Foot of a floor-standing robot arm, 500 a year. Cables enter at the rear (−X) and rise through the middle. Datum: slewing axis at the feet's underside; heights upward.
- Floor: M24 at (±288,±378) and (±378,±288); two 25 mm pins, a round one at (−325,325) and one relieved to a sword at (325,−325).
- Slewing reducer: face at 228, spigot 200×6, sixteen M16 on a 310 circle.
- Cable sleeve: flange 170 at 214, four M6 on a 152 circle, bore 120.
- Sliding stop: radius 265–338, 114 high, centred at 261, swinging 24.5° each way from the rear; a 50 high finger passes to radius 323.
- Stop cover at 320: M8 at (−308,±179), (−256,±217). Zeroing post: 10 mm, at (−207,186).
- Connector box at X −366: M8 at Y ±146, height 78; Y ±70, height 290; earth stud at Y −84, height 215.
- Cable tray below: M6 at (±354,±70).
- Truck forks: 120×50.
- Loads: 12 kN m slewing, 26 kN m tilting, 175 kN on the stop in a crash.

Feet, reducer seat, cable way and stop track all meet in one hollow body, so it is sand-cast in ductile iron, upside down in a core package. A weldment would need many plates and still have to be machined on the same faces.

Walls are 14 mm, and 12 mm between the fork pockets and the hollow inside. The top is 38 mm thick under the reducer. Tilting loads the worst M16 with 4 × 26 kN m / (16 × 0.31 m) = 21 kN. Those screws go in from below, so the room under the top is open downward.

The stop's arc is cast into a tower at the rear, and its ends take the crash force directly. Below it, a cable way 332 mm wide and 155 high leads to the middle.

Fork pockets of 153 × 80 mm run through both shoulders. The four feet are milled to one level and are 32 mm thick under the bolts' washers. Small holes drain the shoulders.

The model, in CadQuery:

```python
"""Base frame."""

import math
import cadquery as cq

BOLT_NEAR, BOLT_FAR, LOCATOR = 288, 378, 325
BASE_HALF, FOOT_T, BASE_TOP, BASE_WALL = 415, 32, 228, 14
SHOULDER_TOP, BASE_RIM_Z = 200, 10
TRAY_T = 3
FORK_Y, FORK_Z = (225, 378), (98, 178)  # pockets for a truck's forks
TOWER_HALF, TOWER_REAR, TOWER_BORE, TOWER_TOP, CABLE_WAY_Z = 180, -366, 500, 320, (29, 184)
BASE_CEILING = 190
SLEEVE_Z = 214
SLEEVE_BORE = 120
A1_PILOT = 200
A1_STOP = 186
STOP_Z = 261
STOP_PLAY = 2
STOP_MITRE = 8.5
STOP_PLATE_R, STOP_PLATE_H, STOP_PLATE_T, STOP_PAD_T = (265, 338), 114, 15, 3
FINGER_REACH = 323
FINGER_H = 50
FINGER_NOSE_R = 22
FINGER_FLARE = 10
FINGER_CLEAR = 3
BOX_T = 3
FOOT_D = 490
FOOT_LUG_ANGLE = 128
PITCH = {6: 1, 8: 1.25}
CLEARANCE = {16: 17.5, 24: 26}
CAP_HEAD = {16: (24, 14)}  # ISO 4762: head, key
BONDED_SEALS = {8: (14, 8.7, 1)}  # outside, bore, thickness
STOP_COVER_T = 5
STOP_FACE, STOP_SWING = STOP_PLATE_T + STOP_PAD_T, A1_STOP - 180 + FINGER_FLARE + STOP_MITRE


def polar(radius, angle):
    return radius * math.cos(math.radians(angle)), radius * math.sin(math.radians(angle))


def outline(plane, corners, inset=0):
    """A wire through corners (u, v) or (u, v, radius), its edges moved in by inset."""
    spots = [cq.Vector(c[0], c[1]) for c in corners]
    hand = math.copysign(1, sum(a.cross(b).z for a, b in zip(spots, spots[1:] + spots[:1])))
    turns = []
    for k, corner in enumerate(corners):
        come = (spots[k] - spots[k - 1]).normalized()
        go = (spots[(k + 1) % len(spots)] - spots[k]).normalized()
        bend = math.atan2(come.cross(go).z, come.dot(go))
        tip = spots[k] + cq.Vector(0, 0, 1).cross(come + go).normalized() * (hand * inset / math.cos(bend / 2))
        if len(corner) > 2:
            radius = max(corner[2] - math.copysign(1, bend * hand) * inset, 3)
            run = radius * abs(math.tan(bend / 2))
            middle = tip + (go - come).normalized() * (radius / math.cos(bend / 2) - radius)
            turns.append([tip - come * run, middle, tip + go * run])
        else:
            turns.append([tip])
    wire = plane.moveTo(turns[-1][-1].x, turns[-1][-1].y)
    for turn in turns:
        wire = wire.lineTo(turn[0].x, turn[0].y)
        if len(turn) > 1:
            wire = wire.threePointArc(turn[1], turn[2])
    return wire.close()


def oblong(u0, u1, v0, v1, radius=0):
    return [(u, v, radius) if radius else (u, v) for u, v in ((u0, v0), (u1, v0), (u1, v1), (u0, v1))]


def both_sides(half):
    """Corners, and their mirror images in the first axis."""
    return [*half, *((u, -v, *radius) for u, v, *radius in half[::-1])]


def wedge(angle, beyond):
    """A plan between two faces that stand so far beyond the radii at this angle to either side of X."""
    (x, y), (dx, dy) = polar(600, angle), polar(beyond, angle + 90)
    return [(-beyond / math.sin(math.radians(angle)), 0), *both_sides([(x + dx, y + dy)])]


def across(corners, half):
    """A side profile (x, z) drawn out to both sides of the middle."""
    return outline(cq.Workplane("XZ", origin=(0, half, 0)), corners).extrude(2 * half)


def upright(corners, z0, z1):
    """A plan (x, y) drawn out from z0 to z1."""
    return outline(cq.Workplane("XY", origin=(0, 0, z0)), corners).extrude(z1 - z0)


def lengthwise(corners, x0, x1):
    """An end view (y, z) drawn out from x0 to x1."""
    return outline(cq.Workplane("YZ", origin=(x0, 0, 0)), corners).extrude(x1 - x0)


def spun(corners):
    """A section of corners (radius, z) revolved about Z."""
    return outline(cq.Workplane("XZ"), corners).revolve(360, (0, 0, 0), (0, 1, 0))


def drilled(places, d, depth, thread=0, pitch=0, flat=False):
    """What the drills and taps take away, down from the places on a workplane."""
    core = round(d - pitch + 0.001, 1) if thread else d
    section = [(0, 0), (d / 2, 0)] + ([(d / 2, -thread), (core / 2, -thread)] if thread else [])
    section += [(core / 2, -depth), (0, -depth - (0 if flat else 0.3 * core))]
    tool = spun(section).val()
    return places.eachpoint(lambda loc: tool.moved(loc), True)


def threaded(places, size, depth, pitch=None):
    pitch = pitch or PITCH[size]
    return drilled(places, size, depth + math.ceil(2.5 * pitch), depth, pitch)


def tapped(places, size, length, grip):
    """Threads for screws of this length under the head."""
    return threaded(places, size, math.ceil(length - grip + 2 * PITCH[size]))


def level(z):
    """Holes from here go down."""
    return cq.Workplane("XY", origin=(0, 0, z))


def overhead(z):
    """Holes from here go up; its points are (y, x)."""
    return cq.Workplane("YX", origin=(0, 0, z))


def base_shoulders(inset=0):
    """The two shoulders that hold the fork pockets."""
    plans = []
    for z, wide, narrow, y in ((14, 348, 208, 409), (SHOULDER_TOP - inset, 228, 98, 392)):
        half = [(wide, 180, 14), (narrow, y, 16), (-narrow, y, 16), (-wide, 180, 14), (-narrow, 100, 14), (narrow, 100, 14)]
        plans.append(outline(level(z), half, inset).val())
    shoulder = cq.Workplane(obj=cq.Solid.makeLoft(plans, True))
    if not inset:
        shoulder = shoulder.faces(">Z").edges().fillet(10)
    return shoulder.union(shoulder.rotate((0, 0, 0), (0, 0, 1), 180))


def fork_pockets(wall=0):
    (y0, y1), (z0, z1) = FORK_Y, FORK_Z
    pocket = lengthwise(oblong(y0 - wall, y1 + wall, z0 - wall, z1 + wall, 20 + wall), -330, 330)
    return pocket.union(pocket.rotate((0, 0, 0), (0, 0, 1), 180))


STOP_HOUSING = [(TOWER_REAR, TOWER_HALF), (-334, TOWER_HALF), (-272, 252, 12), (-222, 246, 12), (-152, 160)]  # half of its plan


def stop_way():
    """The arc that the trailing stop slides in, the finger's path through it, and a drain."""
    inner, outer = STOP_PLATE_R
    floor, half, nose = STOP_Z - STOP_PLATE_H / 2, FINGER_H / 2 + FINGER_CLEAR, FINGER_NOSE_R + FINGER_CLEAR
    reach = FINGER_REACH + FINGER_CLEAR
    sector = upright(wedge(STOP_SWING + STOP_MITRE, STOP_FACE), floor, TOWER_TOP + 1).rotate((0, 0, 0), (0, 0, 1), 180)
    return (
        spun(oblong(inner - STOP_PLAY, math.hypot(outer, STOP_FACE) + STOP_PLAY, floor, TOWER_TOP + 1))
        .intersect(sector)
        .union(spun([(FOOT_D / 2, STOP_Z - half), (reach, STOP_Z - half, nose), (reach, STOP_Z + half, nose), (FOOT_D / 2, STOP_Z + half)]))
        .union(lengthwise(oblong(-10, 10, floor, floor + 12), -inner, -FOOT_D / 2))
    )


def base_room():
    """The hollow under the base."""
    room = spun([(0, -10), (340, -10), (340, 28), (220, BASE_CEILING, 25), (0, BASE_CEILING)])
    room = room.union(base_shoulders(BASE_WALL + 3).intersect(upright(oblong(-400, 400, -420, 420), 0, FORK_Z[0])))
    for side in (1, -1):
        room = room.union(upright(oblong(-150, 150, side * 280, side * 385, 20), 0, 40))
    room = room.cut(fork_pockets(BASE_WALL - 2))
    way = TOWER_HALF - BASE_WALL
    room = room.union(lengthwise(oblong(-way, way, *CABLE_WAY_Z, 20), -440, -120))  # cable way
    for side in (1, -1):  # cores behind the trailing stop's arc, and lugs for the box's screws
        core = [(-380, side * 104), (-345, side * 104, 8), (-318, side * way, 8), (-380, side * way)]
        room = room.union(upright(core, 150, TOWER_TOP - 16))
        room = room.cut(lengthwise(oblong(side * 132, side * 190, 64, 92, 12), -440, TOWER_REAR + 26))
    return room


def base_casting():
    foot = upright([(BASE_HALF, 262, 40), (BASE_HALF, 308, 40), (308, BASE_HALF, 40), (205, BASE_HALF - 3, 30), (190, 280), (325, 160)], 0, FOOT_T + 2)
    feet = foot.union(foot.mirror("XZ"))
    feet = feet.union(feet.mirror("YZ"))
    housing = upright(both_sides(STOP_HOUSING), CABLE_WAY_Z[1], TOWER_TOP).cut(level(0).circle(TOWER_BORE / 2).extrude(TOWER_TOP))
    pad = across([(252, 150), (296, 95), (326, 190), (318, 232), (258, 232)], 58).edges().fillet(7)  # pad for a range limiter
    return (
        spun([(0, BASE_RIM_Z), (381, BASE_RIM_Z), (381, 28, 5), (358, 28, 10), (240, 192, 30), (207, 204, 6), (207, BASE_TOP), (0, BASE_TOP)])
        .union(base_shoulders())
        .union(feet)
        .union(upright(oblong(-BASE_HALF + 3, -260, -270, 270), 11, 27))
        .union(across(oblong(TOWER_REAR, -150, 12, SHOULDER_TOP), TOWER_HALF))
        .union(housing)
        .union(pad)
        .cut(base_room())
        .cut(fork_pockets())
        .cut(stop_way())
        .cut(across([(230, 150), (280, 100), (304, 190, 8), (300, 212, 8), (274, 212, 8), (268, 165)], 40))
        .cut(level(150).circle(SLEEVE_BORE / 2 + 1).extrude(100))
    )


HOLD_DOWN = [(i * x, j * y) for x, y in ((BOLT_NEAR, BOLT_FAR), (BOLT_FAR, BOLT_NEAR)) for i in (1, -1) for j in (1, -1)]
FOOT_SCREWS = [(-362, 330), (-330, 362), (362, -330), (330, -362)]  # shut the jacking threads beside the locating pins
STOP_COVER_SCREWS = both_sides([(-308, 179), (-256, 217)])
BOX_SCREWS = [(78, 146), (78, -146), (290, 70), (290, -70)]  # (z, y)
ZERO_POST_AT = polar(278, FOOT_LUG_ANGLE + 10)  # carries axis 1's notch
BOX_WALL = cq.Workplane("ZY", origin=(TOWER_REAR, 0, 0))  # shuts the box toward the base

BASE_HOLES = [
    drilled(level(FOOT_T + 8).pushPoints(HOLD_DOWN), 48, 8, flat=True),
    drilled(level(FOOT_T).pushPoints(HOLD_DOWN), CLEARANCE[24], FOOT_T + 1),
    drilled(level(FOOT_T + 2).rarray(2 * LOCATOR, 2 * LOCATOR, 2, 2), 25, FOOT_T + 6),
    drilled(overhead(BASE_TOP - 40).polarArray(155, 11.25, 360, 16), CAP_HEAD[16][0] + 2, 4, flat=True),
    drilled(overhead(BASE_TOP - 36).polarArray(155, 11.25, 360, 16), CLEARANCE[16], 37),
    tapped(level(SLEEVE_Z).polarArray(76, 45, 360, 4), 6, 16, 6),
    tapped(overhead(BASE_RIM_Z).rarray(140, 708, 2, 2), 6, 12, TRAY_T),
    tapped(BOX_WALL.pushPoints(BOX_SCREWS), 8, 16, BOX_T + BONDED_SEALS[8][2]),
    tapped(level(TOWER_TOP).pushPoints(STOP_COVER_SCREWS), 8, 16, STOP_COVER_T),
    drilled(level(TOWER_TOP).pushPoints([ZERO_POST_AT]), 10, 17),
    threaded(level(FOOT_T + 2).pushPoints(FOOT_SCREWS), 8, FOOT_T + 6),
    threaded(overhead(BASE_CEILING).pushPoints([(0, -92)]), 8, 26, 1),
    threaded(BOX_WALL.pushPoints([(215, -84)]), 8, 17),
]
BASE_DRAINS = [drilled(level(z).rarray(180, 690, 2, 2), 8, 30) for z in (SHOULDER_TOP, FORK_Z[0])]

base = base_casting().cut(level(SLEEVE_Z).circle(A1_PILOT / 2).extrude(BASE_TOP - SLEEVE_Z))
for holes in BASE_HOLES + BASE_DRAINS:
    base = base.cut(holes)

result = base
```
